A fitter lifts a pipe-welding head of up to 7.5 kg by this part, wearing gloves. It stands on the head's flat top edge, which is 112 mm long and 16 mm deep; take the middle of that edge as the datum. Two M5 threads, 10 mm deep, open upward in the edge, 45 mm to either side of the datum. Design for 190 N straight up, which covers a jerk while lifting. Four fingers need an opening at least 70 mm wide and 30 mm high. Nothing limits the height above. The head is used near welding heat and gets knocked about on site. Production is 150 a year.

I mill the handle as one flat profile from 16 mm 6061, matching the depth of the edge below. It needs no bends or joints. It is 106 mm wide and 38 mm high, with a window of 75 × 34.5 mm for the gloved hand.

The top bar is 3.5 mm thick. With built-in ends, 190 N gives 190 × 75 / 8 = 1,780 N mm on a section modulus of 32.7 mm³, or 54 MPa. Even with free ends it would be 109 MPa, well inside 6061-T6.

Each foot is 15.5 mm wide and takes one M5 screw from above, 45 mm from the middle. The Ø10 counterbores run down until only 8 mm remains under the head, so short screws do. They leave 2.5 mm of wall beside the window. The window's upper corners have 3.2 mm radii, which a 6 mm cutter can make.

The model, in FreeCAD:

```python
"""Handle. X runs along the head's top edge, Y is up and Z runs across the edge's depth; the middle of the edge, the datum, is at (0, 161, -19)."""

import FreeCAD as App
import Part
from FreeCAD import Vector

UP = Vector(0, 1, 0)
CLEAR = {2.5: 2.9, 3: 3.4, 4: 4.5, 5: 5.5}
COUNTERBORE = {2.5: 5, 3: 6, 4: 8, 5: 10}
HOUSING_TOP = 161
COVER_BACK = -11
HOUSING_BACK = -27
HOUSING_MID = (COVER_BACK + HOUSING_BACK) / 2
HANDLE_FOOT, HANDLE_WINDOW, HANDLE_KNEE, HANDLE_H, HANDLE_BAR, HANDLE_SEAT = 53, 37.5, 14, 38, 3.5, 8
HANDLE_SCREWS = [(x, HOUSING_TOP, HOUSING_MID) for x in (45, -45)]


def symmetric(*side):
    return [*side, *[(-c[0], *c[1:]) for c in side[::-1]]]


def layer(corners, z0, z1):
    """A plate through corners (x, y), rounded where a third number gives a radius."""
    points = [Vector(c[0], c[1], z0) for c in corners]
    solid = Part.Face(Part.makePolygon(points + points[:1])).extrude(Vector(0, 0, z1 - z0))
    for x, y, r in (c for c in corners if len(c) == 3):
        middle = Vector(x, y, (z0 + z1) / 2)
        solid = solid.makeFillet(r, [e for e in solid.Edges if e.CenterOfMass.distanceToPoint(middle) < 0.001])
    return solid


def counterbore(points, out, d, sink, depth):
    """Cutters for counterbored holes whose mouths are at points and look along out."""
    cutters = []
    for p in points:
        cutters.append(Part.makeCylinder(COUNTERBORE[d] / 2, sink, p, -out))
        cutters.append(Part.makeCylinder(CLEAR[d] / 2, depth, p, -out))
    return cutters


top = HOUSING_TOP + HANDLE_H
side = [(HANDLE_WINDOW, top - HANDLE_BAR, 3.2), (HANDLE_WINDOW, HOUSING_TOP), (HANDLE_FOOT, HOUSING_TOP),
        (HANDLE_FOOT, HOUSING_TOP + HANDLE_KNEE, 5), (HANDLE_WINDOW + 1.5, top, 3)]
handle = layer(symmetric(*side), HOUSING_BACK, COVER_BACK)
handle = handle.cut(counterbore([Vector(x, top, z) for x, y, z in HANDLE_SCREWS], UP, 5, HANDLE_H - HANDLE_SEAT, HANDLE_H))

result = handle.removeSplitter()
Part.show(result)
```
